- Rising platform of a robot's lift, between screw and turning table; 3000 a year, indoors.
- Datum: centre of its underside.
- Screw: its spherical end pushes on Ø90–120 through a loose conical ring; the middle Ø90 stays open for a camera. Four 8 mm shoulder screws with rubber washers under their heads, 104 circle, from 45°.
- Posts: Ø32 spigots at (±154,±82), four M8 each on a 51 circle, 45° to the radius.
- Slewing ring on top: twelve M8, 264 circle, from 15°; bore Ø240, centred by three 8 mm pins, one at 45°.
- Reducer below: pilot Ø52 at radius 216, 123°; four M6, 70 circle, from 45°. Its gear mesh isn't adjustable.
- M12 switch: radius 223, 140°.
- M4: (101/113,124), (−88,226), (±193,−62), (193,62). M5: (−177,232).
- Load: 10.3 kN, 1.5 kN m tilting, 520 N m twisting.

The rack's weight comes down at radius 132 and is carried at radius 51, where the screw's spherical end touches its ring, so the plate bends like a dish. Taken as radial strips, 10.3 kN x 81 mm over a circumference of 320 mm, less the shoulder screws' four 9 mm holes, gives 133 MPa at a thickness of 11.5 mm. S355 bears that with a good margin.

A laser-cut plate needs no pattern. It starts at 15 mm and is faced on both sides to 11.5 mm, because the posts and the slewing ring need parallel seats; 12 mm plate would leave 0.25 mm a side, too little where it is rolled thin or isn't quite flat. The pilots and the ring's pin holes are cut in the last clamping, which fixes the gears' centre distance.

From a disc of radius 150, ears reach out only to the posts, the reducer, the switch and the small outer screws. Four 40 mm windows at radius 92 save weight between the two load circles. The screw's spherical end can rock in its ring, and the shoulder screws pass through 9 mm holes with rubber under their heads, so the screw can push but not tilt the plate.

The part in build123d (millimetres):

```python
"""Carriage."""

import math
from build123d import *

DOWEL_SEAT = 7.97
GUIDE_PITCH = (308, 164)
GUIDE_SPIGOT_D = 32
GUIDE_BOLTS = (25.5, 4, 45)
CARRIAGE_T = 11.5
CARRIAGE_R = 150
CARRIAGE_BORE = 90
CARRIAGE_WINDOWS, CARRIAGE_WINDOW_D = (92, 4), 40
SCREW_BOLTS = (52, 4, 45)
MODULE = 3
PINION_TEETH = 24
RING_TEETH = 120
ANGLE_SPIGOT_D = 52
ANGLE_BOLTS = (35, 4, 45)
TURN_R, TURN_AT = MODULE * (PINION_TEETH + RING_TEETH) / 2, 123
RING_BORE_R = 120
INNER_BOLTS = (132, 12, 15)
RING_DOWELS = (RING_BORE_R - 4.02, 3, 45)  # three pins centre the slewing ring by its bore
HOME_R = 223
HOME_AT = 140
TURN_GUARD_SCREWS = [(-88, 226), (-193, -62), (193, -62), (193, 62)]
FLAG_X = 107
FLAG_Y = 110
FLAG_W = 24
FLAG_HOLES = [(FLAG_X - 6, 124), (FLAG_X + 6, 124)]
CARRIAGE_CLIP = (-177, 232)


def polar(r, angle):
    return r * math.cos(math.radians(angle)), r * math.sin(math.radians(angle))


def ring(r, count, start=0):
    return [polar(r, start + 360 * k / count) for k in range(count)]


def grid(dx, dy, x=0, y=0):
    return [(x + i * dx / 2, y + j * dy / 2) for i in (-1, 1) for j in (-1, 1)]


def rods(points, d, z0, z1, mode=Mode.ADD, plane=Plane.XY):
    """Round bosses from z0 to z1 above a plane, in the part that is being built."""
    with Locations(plane), Locations(*[(x, y, (z0 + z1) / 2) for x, y in points]):
        Cylinder(d / 2, abs(z1 - z0), mode=mode)


def holes(points, d, z0, z1, plane=Plane.XY):
    rods(points, d, z0, z1, Mode.SUBTRACT, plane)


def outline(corners):
    """A sketch from corners (x, y) or (x, y, radius)."""
    with BuildSketch() as sketch:
        with BuildLine():
            Polyline(*[c[:2] for c in corners], close=True)
        make_face()
        for x, y, r in [c for c in corners if len(c) > 2]:
            fillet(sketch.vertices().sort_by_distance((x, y, 0))[0], r)
    return sketch.sketch


CENTRE = [(0, 0)]


def moved(points, x=0, y=0, angle=0):
    """Points of a piece's own hole pattern, where the piece stands."""
    c, s = polar(1, angle)
    return [(x + c * u - s * v, y + s * u + c * v) for u, v in points]


def guide_spots():
    return grid(*GUIDE_PITCH)


def guide_places():
    return [(x, y, math.degrees(math.atan2(y, x))) for x, y in guide_spots()]


def guide_screw_spots():
    return [p for place in guide_places() for p in moved(ring(*GUIDE_BOLTS), *place)]


turn, home = polar(TURN_R, TURN_AT), polar(HOME_R, HOME_AT)
with BuildPart() as carriage:
    with BuildSketch():
        Circle(CARRIAGE_R)
        for x, y in guide_spots():
            sx, sy = math.copysign(1, x), math.copysign(1, y)
            ear = [(0, 0), (135, 25), (202, 50, 12), (190, 118, 30), (70, 126)]
            add(outline([(sx * u, sy * v, *r) for u, v, *r in ear][::round(sx * sy)]))
        add(outline([(-40, 130), (-78, 240, 14), (-188, 242, 10), (-188, 90)]))
        with Locations((FLAG_X - 10, FLAG_Y)):
            RectangleRounded(FLAG_W + 24, 46, 5)
    extrude(amount=CARRIAGE_T)
    holes(CENTRE, CARRIAGE_BORE, 0, CARRIAGE_T)
    holes(ring(*CARRIAGE_WINDOWS), CARRIAGE_WINDOW_D, 0, CARRIAGE_T)
    holes([turn], ANGLE_SPIGOT_D, 0, CARRIAGE_T)
    holes(guide_spots(), GUIDE_SPIGOT_D, 0, CARRIAGE_T)
    holes([home], 12.5, 0, CARRIAGE_T)
    holes(guide_screw_spots() + ring(*SCREW_BOLTS), 9, 0, CARRIAGE_T)
    holes(ring(*INNER_BOLTS), 8, 0, CARRIAGE_T)
    holes(ring(*RING_DOWELS), DOWEL_SEAT, 0, CARRIAGE_T)
    holes(moved(ring(*ANGLE_BOLTS), *turn), 6.6, 0, CARRIAGE_T)
    holes([CARRIAGE_CLIP], 5, 0, CARRIAGE_T)
    holes(FLAG_HOLES + TURN_GUARD_SCREWS, 4, 0, CARRIAGE_T)

result = carriage.part
```
